A busbar is bolted to the top of a 12 kV epoxy post, and this part gives the bolt its thread: M10 x 1.5, 15 mm of full thread, on the post's axis and flush with the top face. The epoxy is cast round it at up to 160 °C and must hold it against 25 N·m, a 4 kN side force from the bar and the full 12.5 kN preload, at a mean shear under 10 MPa, because the bar's hole is 11 mm wide, but the mouth may sit a hair below the resin and leave the bar bearing on resin. Measured from the top face, two live Ø10 bushes stand at ±18 mm, 24 mm deep, and earthed metal begins 112 mm down; keep 3.5 mm of resin to the first and 55 mm to the second, leave no sharp buried edges, and plan for 30,000 a year.

The part is a blind bush turned from Ø18 free-cutting brass bar, which leaves 4 mm of resin to each neighbour.

The mouth is Ø14, with a 2 mm wall over the thread, and widens to Ø18 at a shoulder 6 mm down. When the bar bears on resin, that resin is clamped between bar and shoulder. Two ring grooves, 2 mm deep, add grip. They sit at 24 and 32 mm, below the drill point at 21 mm, so they cut into solid brass: 12.5 kN / 154 mm² = 81 MPa.

At 42 mm long, the bush keeps mean shear in the resin near 7 MPa and leaves 70 mm to earthed metal. A knurl above the grooves, drawn plain, takes the torque. The buried end has a 5 mm radius and the groove lips 1 mm, to keep the electric field low. The closed end keeps resin out of the thread. Strength under the side force is to be tested.

CAD program (OpenSCAD, mm):

```openscad
// Top insert.
// A blind, knurled bush with an ISO metric thread; its mouth is at z = 0 and its buried end below.

$fn = 96;
eps = 0.01;

thread_depth_ratio = 1.5;  // diameters
tap_room = 3;  // pitches of drilled hole under the thread
drill_point = 140;
mouth_chamfer = 0.2;
groove_d = 4;  // open, round anchor grooves that the resin fills without voids
groove_edge_r = 1;
neck = 4;  // the plain length behind the mouth

// M10 bolt through an 11 hole in the busbar, 25 Nm at most
thread = 10;
pitch = 1.5;
mouth_d = 14;
d = 18;  // the stock bar
length = 42;
end_r = 5;  // rounds the buried end against partial discharge
grooves = [24, 32];  // from the mouth to each ring groove that anchors it
groove_depth = 2;

thread_depth = thread_depth_ratio * thread;
drill_d = thread - pitch;
drill_depth = thread_depth + tap_room * pitch;
point_depth = drill_depth + drill_d / 2 / tan(drill_point / 2);

// The stock bar, drawn past the mouth and across the axis
module bar_profile() {
    hull() {
        translate([-d / 2, -length + end_r])
            square([d, length - end_r + neck]);
        for (x = [-1, 1])
            translate([x * (d / 2 - end_r), -length + end_r])
                circle(end_r);
    }
}

module groove_profile() {
    for (z = grooves)
        translate([(d + groove_d) / 2 - groove_depth, -z])
            circle(d = groove_d);
    // A narrower mouth leaves a buried shoulder
    hull()
        for (y = [-neck, neck])
            translate([(mouth_d + groove_d) / 2, y])
                circle(d = groove_d);
}

// The outside of an insert, which is also the room that it takes in the resin.
// The knurl, between the neck and the first groove, is drawn plain
module insert_blank() {
    rotate_extrude()
        intersection() {
            translate([0, -length - 1])
                square([d, length + 1]);
            // Round the lips of the grooves and the shoulder
            offset(r = groove_edge_r)
                offset(delta = -groove_edge_r)
                    difference() {
                        bar_profile();
                        groove_profile();
                    }
        }
}

// The drilled hole, the thread at its major diameter and the mouth chamfer
module threaded_hole() {
    rotate_extrude()
        polygon([
            [0, eps],
            [0, -point_depth],
            [drill_d / 2, -drill_depth],
            [drill_d / 2, -thread_depth],
            [thread / 2, -thread_depth],
            [thread / 2, -mouth_chamfer],
            [thread / 2 + mouth_chamfer + eps, eps]
        ]);
}

difference() {
    insert_blank();
    threaded_hole();
}
```
